Two small levers on a camera lens, one for firing and one for focusing, need something for a fingertip to find without looking.

- Fixed to a 1 mm steel lever with a 1.6 mm hole, by a 1.5 mm rivet. The rivet's heads are 2.6 mm across and 0.9 mm high; the one at the knob's end must not be felt by the finger.
- Rivet length between heads: 4 mm, lever included.
- Room: 9 mm across, set by screw heads on the case, and 5 mm high from the lever's face.
- Push: about 7 N sideways when firing.
- Must not slip under a cold or gloved finger, nor glint in the sun.
- 800 a year.

The 4 mm rivet takes 1 mm of lever and so 3 mm of knob. To give the finger more height, the knob is 4 mm tall with a cup 4 mm across and 1 mm deep in its end. The 0.9 mm rivet head sits just below the rim.

The diameter is 5.8 mm, well inside the room available. Eighteen straight flutes, 0.2 mm deep, give grip against a sideways push, and still leave a 0.7 mm wall round the cup. The end edge is bevelled 0.3 mm.

Free-cutting brass C360 suits this small turned part. Bar is turned and drilled, the flutes are milled while the piece is still on the bar, and then it is cut off. Chemical blackening stops glints and adds almost no thickness, so the 1.6 mm rivet hole keeps its size.

CAD program (OpenSCAD, mm):

```openscad
// Black knob.

$fn = 96;

EDGE = 0.3;
KNOB_R = 2.9;
KNOB_L = 4;
KNOB_CUP = 1;
CUP_D = 4;
FLUTES = 18;
FLUTE_R = 0.5;
RIVET_HOLE = 1.6;

eps = 0.01;

module knob() {
    difference() {
        rotate_extrude()
            polygon([
                [0, 0],
                [KNOB_R, 0],
                [KNOB_R, KNOB_L - EDGE],
                [KNOB_R - EDGE, KNOB_L],
                [0, KNOB_L]
            ]);
        translate([0, 0, -eps])
            cylinder(d = RIVET_HOLE, h = KNOB_L + 2 * eps);
        translate([0, 0, KNOB_L - KNOB_CUP])
            cylinder(d = CUP_D, h = KNOB_CUP + eps);
    }
}

// the straight knurl is milled as flutes
module flutes() {
    for (i = [0 : FLUTES - 1])
        rotate([0, 0, (i + 0.5) * 360 / FLUTES])
            translate([KNOB_R + 0.3, 0, -eps])
                cylinder(r = FLUTE_R, h = KNOB_L + 2 * eps);
}

difference() {
    knob();
    flutes();
}
```
